Loose leads of 1 and 1.5 mm share a cramped, dry joint housing with a pair of greased gears, and something must keep the two apart. From the joint shaft's axis, the gears are 27.5 mm across their tips, at (0, 0) and (22.9, 10.1), z = 17 to 22; below them lie a 23 mm bearing flange on the shaft and the servo's top at z = 15, with a 13 mm collar under the second gear, and above them the lid at z = 27, recessed to 27.8 over most of the gears' teeth, sends a 14 mm heat post down to the servo at (22.9, −13.2). A circuit board at x = −16, up to z = 22.3, with a plug to x = −11.2 and z = 18 at y = −25 to −13, and 7.2 mm screw bosses from x = 34 at y = 0 and ±25, with the housing's wall between them at x = 37.5, bound the room; leads also run in the slit between that wall and the servo's back at x = 32.9; a 2 mm key must reach servo screws at (17.9 and 27.9, ±24.75), the servo must slide out toward +x while the shaft stays, and 36 are needed a year.

The piece bears almost no load but has an awkward outline, so it is printed in PA12 with 0.9 mm walls. It is a tray that stands on the servo and follows both gears and the heat post at 0.75 mm. Its wall rises to z = 26.5, which leaves 0.5 mm under the lid. Under the lid's recess that height would leave 1.3 mm, and a 1 mm lead could slip over, so there the wall rises to z = 27, which leaves 0.8 mm. The recess ends at x = 33.8 and leaves out the corner round the post, beyond x = 15.4 and below y = −5.7. The higher wall keeps 0.25 to 0.5 mm inside its edge, so that the lid can't land on it.

Toward the board and the housing's wall the tray is open, and the board closes it only in part. Toward +x the second gear's teeth reach x = 36.6, above the slit with its leads. A tray that stopped short of the bosses, at x = 33.3, would leave them bare from below, and 2 mm open beside the boss at y = 25. So floor and wall run on to x = 36.75, which leaves 0.75 mm to the housing's wall, with the same gap round the boss at y = 0. From that boss to y = 16.4 only the floor runs on: the housing closes the side, and a wall there would end in slivers that could break off into the gears. Toward −x the plug ends at z = 18, and above it a gap of 5.6 mm leads to the teeth, just where the plug's leads come out. A wall there would stand in the way of the plug or the gear, so these leads, and those that cross the board's top edge, are fixed to the board with neutral-cure silicone once the plug is in. For a change of servo the silicone is cut to free the plug, and laid anew afterwards. The floor has round openings for the servo's collar and the post. At the shaft it is a fork 23.5 mm wide, open toward −x, so that it can leave with the servo while shaft and bearing stay. That leaves the teeth bare from below between the bearing and the board, which are 4.5 mm apart at the least, so leads that pass below there are fixed to the board too.

Two of the servo's screws lie under the wall's edge. Key ways of 2.8 mm cut right through it there, and alone would leave slots 1.9 mm wide over its full height, through which a lead could reach the teeth. So each key way is closed on the wall's outer side by a 0.9 mm wall of its own, 4.6 mm across and round the screw's axis. Its lower end stays open for the key; a lead, held at both ends, could come up there only folded double.

CAD program (build123d, mm):

```python
"""Gear guard. A tray that keeps the leads off the teeth and the heat pad, and the grease in. It is bonded on the servo, located by its collar and the upper bearing's flange, and captive under the gears.
Toward -X its floor is a fork, which lets it slide out toward +X with the servo while the shaft stays in its bonded bearings."""

import math
from build123d import *

PITCH = 90
SIDE = 70
END = PITCH / 2  # from a joint's axis to either flange face
LIP_T = 3.5
BACK_X = 37.5  # the housing's wall
COVER_Z = 27
POST_D = 14
POST_Y = -13.2
GUARD_T, GUARD_GAP, GUARD_UNDER = 0.9, 0.75, 0.5  # the gear guard's wall, and its gaps to the teeth and to the lid outside its recess, too narrow for a lead
GUARD_KEY_D = 2.8  # the 2 mm key passes its wall to the servo's screws
GUARD_BACK_W = 12.6  # so wide its wall is left out toward +X, where it would end in slivers and the housing closes the tray
BOSS_D = 7.2
PLAY = 0.25
BEARING_FLANGE = 23
GEAR_MODULE = 1.25
TEETH = 20
CRADLE_T = 5
CARRIER_X = -16
BUS_SOCKET = (-19, 18, 11.9, 9.6, 4.8)
SERVO_UP = 10
SERVO_HOLES = (49.5, 10)
SERVO_Y = 10.1
SERVO_COLLAR_D = 13
COVER_X = END - LIP_T - PLAY
CENTRES = GEAR_MODULE * TEETH
SERVO_X = math.sqrt(CENTRES**2 - SERVO_Y**2)
SERVO_TOP = CRADLE_T + SERVO_UP
SERVO_SCREWS = [(SERVO_X + a * SERVO_HOLES[1] / 2, b * SERVO_HOLES[0] / 2) for a, b in ((1, 1), (-1, 1), (-1, -1), (1, -1))]


def guard_outline(more):
    """So far outside both gears and the heat post, and cut off short of the housing's wall and middle screw boss (+X) and of the circuit board and its plug (-X)."""
    radius = CENTRES / 2 + GEAR_MODULE + more
    with BuildSketch() as outline:
        with Locations((0, 0), (SERVO_X, SERVO_Y)):
            Circle(radius)
        Rectangle(-CARRIER_X - GUARD_GAP, 2 * radius, align=(Align.MAX, Align.CENTER))
        with Locations((SERVO_X, POST_Y)):
            Circle(POST_D / 2 + more)
        with Locations((BACK_X - GUARD_GAP, 0)):
            Rectangle(SIDE, SIDE, align=(Align.MIN, Align.CENTER), mode=Mode.SUBTRACT)
        with Locations((COVER_X - BOSS_D / 2, 0)):
            Circle(BOSS_D / 2 + GUARD_GAP, mode=Mode.SUBTRACT)
        with Locations((CARRIER_X + GUARD_GAP, 0)):
            Rectangle(SIDE, SIDE, align=(Align.MAX, Align.CENTER), mode=Mode.SUBTRACT)
        with Locations((CARRIER_X + BUS_SOCKET[-1] + GUARD_GAP, 0)):
            Rectangle(SIDE, SIDE, align=(Align.MAX, Align.MAX), mode=Mode.SUBTRACT)
    return outline.sketch


with BuildPart() as guard:
    with BuildSketch(Plane.XY.offset(SERVO_TOP)):
        add(guard_outline(GUARD_GAP + GUARD_T))
        with Locations(*SERVO_SCREWS[:2]):  # closes the two key ways that cut the wall
            Circle(GUARD_KEY_D / 2 + GUARD_T)
    extrude(amount=COVER_Z - SERVO_TOP)
    with BuildSketch(Plane.XY.offset(COVER_Z)):  # the wall is lower where the lid isn't recessed: toward the bosses and round the post
        with Locations((COVER_X - BOSS_D - 2 * PLAY, 0)):
            Rectangle(SIDE, SIDE, align=(Align.MIN, Align.CENTER))
        with Locations((SERVO_X - POST_D / 2 + SIDE / 2, POST_Y + POST_D / 2 - SIDE / 2)):
            RectangleRounded(SIDE + 2, SIDE + 2, POST_D / 2 + 1)
    extrude(amount=-GUARD_UNDER, mode=Mode.SUBTRACT)
    with BuildSketch(Plane.XY.offset(SERVO_TOP + GUARD_T)):
        add(guard_outline(GUARD_GAP))
        with Locations((SERVO_X, SERVO_Y)):
            Rectangle(SIDE, GUARD_BACK_W, align=(Align.MIN, Align.CENTER))
    extrude(amount=COVER_Z, mode=Mode.SUBTRACT)
    with BuildSketch(Plane.XY.offset(SERVO_TOP)):
        for centre, radius in (((0, 0), BEARING_FLANGE / 2 + PLAY), ((SERVO_X, SERVO_Y), SERVO_COLLAR_D / 2 + PLAY), ((SERVO_X, POST_Y), POST_D / 2 + GUARD_GAP)):
            with Locations(centre):
                Circle(radius)
        Rectangle(SIDE, BEARING_FLANGE + 2 * PLAY, align=(Align.MAX, Align.CENTER))
    extrude(amount=GUARD_T, mode=Mode.SUBTRACT)
    with Locations(*SERVO_SCREWS):
        Hole(GUARD_KEY_D / 2)

result = guard.part
```
